- Holds a cable clip away from a casting, so that a robot's harness hangs free of the metal.
- Mounting face: flat and machined or cast, with two M6 threads 30 mm apart.
- Clip: a steel tab with one M6 screw. Its seat is square to the mounting face, 30 mm from the line through the two threads. The screw lies 110 mm above the face, midway between them.
- Pull at the clip: 100 N in any direction, as the harness twists and swings. The clip should not move by more than half a millimetre.
- Used on a wall and on a deck, two per robot: 800 a year.
- Nothing sharp near the cables.

Two faces at right angles call for a strip bent once. I cut it by laser from S355, 50 mm wide, with a 44 mm foot and a 124 mm leg.

The clip's thread sets the thickness. With 6 mm of sheet an M6 can be tapped straight into the leg, with no loose nut to hold behind it. The same 6 mm keeps it stiff: 100 N at 110 mm bends the leg by about 0.24 mm, and the foot adds up to 0.2 mm at the clip. Just above the bend the stress is 100 × 94 / 300 = 31 MPa. At 3 mm the clip would move eight times as far, and the thread would have only half the length.

The inside bend radius is 10 mm, so the foot is flat from 16 mm on and the screw heads, centred at 30 mm, sit clear of the curve. The post is tumbled before powder coating, which takes the edge off wherever a cable might rub.

The model, in build123d:

```python
"""Harness post."""

import math
from typing import NamedTuple
from build123d import *

class Hub(NamedTuple):
    """A round part of an outline. An outline runs anticlockwise through hubs and corners (x, y) or (x, y, radius)."""
    x: float
    y: float
    r: float


class Feature(NamedTuple):
    """Machined features, entered from one side at points of the finished face."""
    kind: str  # face or flat (depth is the stock above it), recess, seat, bore, mouth, edge (the chamfer round a boss), groove, hole, sink, dowel, tap, trough (a ring outside cored), or a notch from point to point
    side: str  # or a direction, for a slanted hole
    points: list
    d: float
    depth: float
    cored: float = 0  # diameter that is open beforehand


def polar(length, angle, start=(0, 0)):
    return (start[0] + length * math.cos(math.radians(angle)), start[1] + length * math.sin(math.radians(angle)))


def grid(xs, ys, z=0):
    return [(x, y, z) for x in xs for y in ys]


def both(size):
    return (-size, size)


DRAFT = 2
LEAD_IN = 1
G_EIGHTH, G_QUARTER, G_HALF = 9.728, 13.157, 20.955  # ISO 228 pipe threads
PITCH = {3: 0.5, 4: 0.7, 5: 0.8, 6: 1, 8: 1.25, 10: 1.5, 12: 1.75, 16: 2, 20: 2.5, 24: 3, G_EIGHTH: 0.907, G_QUARTER: 1.337, G_HALF: 1.814}
CLEAR = {3: 3.4, 4: 4.5, 5: 5.5, 6: 6.6, 8: 9, 10: 11, 12: 13.5, 16: 17.5, 24: 26}
SIDES = {"+X": (1, 0, 0), "-X": (-1, 0, 0), "+Y": (0, 1, 0), "-Y": (0, -1, 0), "+Z": (0, 0, 1), "-Z": (0, 0, -1)}
SHEET = 6
POST_BEND_R = 10
POST_WIDTH, POST_FOOT, POST_HEAD, POST_CLIP, BASE_POST_CLIP = 50, 44, 14, 110, 168


def bends(outline):
    """Centre, radius (negative where hollow) and the headings in and out of each bend of an outline."""
    runs = []
    for a, b in zip(outline, outline[1:] + outline[:1]):
        grow = getattr(b, "r", 0) - getattr(a, "r", 0)
        span = math.dist(a[:2], b[:2])
        runs.append((math.atan2(b[1] - a[1], b[0] - a[0]) - math.asin(grow / span), math.sqrt(span**2 - grow**2)))
    for node, (come, before), (go, after) in zip(outline, runs[-1:] + runs, runs):
        if isinstance(node, Hub):
            yield node[:2], node.r, come, come + (go - come) % math.tau
            continue
        turn = (go - come + math.pi) % math.tau - math.pi
        lean = math.tan(abs(turn) / 2)
        radius = math.copysign(min([0.48 * min(before, after) / lean, *node[2:]]), turn)
        start = polar(-abs(radius) * lean, math.degrees(come), node)
        yield polar(radius, math.degrees(come) + 90, start), radius, come, come + turn


def arcs(outline, inset=0):
    """Start, middle and end of each bend."""
    return [[polar(radius - inset, math.degrees(heading) - 90, centre) for heading in (come, (come + go) / 2, go)] for centre, radius, come, go in bends(outline)]


def contour(outline, inset=0):
    """The face inside an outline of tangent arcs and lines."""
    if len(outline) == 1:
        return Face(Wire.make_circle(outline[0].r - inset, Plane((*outline[0][:2], 0))))
    corners = arcs(outline, inset)
    edges = [edge for arc, following in zip(corners, corners[1:] + corners) for edge in (Edge.make_three_point_arc(*arc), Edge.make_line(arc[2], following[0]))]
    return Face(Wire(edges))


def boss(outline, foot, top, edge=0, draft=DRAFT, inset=0, on=Plane.XY):
    """An outline raised from foot to top with draft, its top edge rounded."""
    with BuildPart() as lump:
        for height, lean in ((foot, 0), (top, abs(top - foot) * math.tan(math.radians(draft)))):
            with BuildSketch(on.offset(height)):
                add(contour(outline, inset + lean))
        loft(ruled=True)
        if edge:
            fillet(lump.faces().sort_by(Axis(on.origin, on.z_dir * (top - foot)))[-1].edges(), edge)
    return lump.part


def turned(profile, edge=0):
    """A (radius, z) profile revolved about z."""
    with BuildPart() as body:
        with BuildSketch(Plane.XZ) as section:
            with BuildLine():
                Polyline(*profile, close=True)
            make_face()
            if edge:
                fillet([corner for corner in section.vertices() if corner.X > 0], edge)
        revolve(axis=Axis.Z)
    return body.part


def machine(features):
    """Cuts features from the part being built."""
    for kind, side, points, d, depth, cored in features:
        r = d / 2
        if kind == "notch":
            start, end = map(Vector, points)
            add(boss([Hub(0, 0, r), Hub((end - start).length, 0, r)], 2, -depth, draft=0, on=Plane(start, end - start, SIDES[side])), mode=Mode.SUBTRACT)
            continue
        if kind in ("face", "flat"):
            wall = [(r, depth + 1), (r, 0)]
        elif kind == "groove":
            wall = [(r, 0), (r, -depth)]
        elif kind == "sink":
            wall = [(r, 1), (r, -depth), (1, -depth - (r - 1) / math.tan(math.radians(59)))]
        elif kind == "tap":
            core = r - PITCH[d] / 2
            wall = [(r, 1), (r, -depth), (core, -depth), (core, -depth - 3 * PITCH[d])]
        elif kind == "mouth":
            wall = [(r + LEAD_IN, 0), (r - LEAD_IN, -2 * LEAD_IN)]
        elif kind == "edge":
            wall = [(r - depth, 0), (r + depth, -2 * depth)]
        elif kind in ("seat", "bore"):
            wall = [(r + LEAD_IN, 0), (r, -LEAD_IN), (r, -depth)]
        else:
            wall = [(r, 1), (r, -depth)]
        back = {"trough": cored / 2, "edge": r + 2 * depth}.get(kind, 0)
        cutter = turned([(back, wall[0][1]), *wall, (back, wall[-1][1])])
        add([Plane(point, z_dir=SIDES.get(side, side)).location * cutter for point in points], mode=Mode.SUBTRACT)


POST_SCREWS = grid(both(15), [30])


class Angle(NamedTuple):
    """A strip bent once: its foot lies along y and its leg along z."""
    width: float
    foot: float
    height: float
    screws: list
    thread: Feature  # for a clip
    leg_holes: list = []


HARNESS_POST, LONG_POST = (Angle(POST_WIDTH, POST_FOOT, reach + POST_HEAD, POST_SCREWS, Feature("tap", "-Y", [(0, 0, reach)], 6, SHEET + 3)) for reach in (POST_CLIP, BASE_POST_CLIP))
angle = HARNESS_POST

with BuildPart() as piece:
    with BuildSketch(Plane.YZ) as section:
        Polygon((0, 0), (angle.foot, 0), (angle.foot, SHEET), (SHEET, SHEET), (SHEET, angle.height), (0, angle.height), align=None)
        for corner, radius in (((0, 0), POST_BEND_R + SHEET), ((SHEET, SHEET), POST_BEND_R)):
            fillet(section.vertices().sort_by_distance(corner)[0], radius)
    extrude(amount=angle.width / 2, both=True)
    machine([Feature("hole", "-Z", angle.screws, CLEAR[6], SHEET), angle.thread, *(Feature("hole", "-Y", points, d, SHEET) for points, d in angle.leg_holes)])

result = piece.part
```
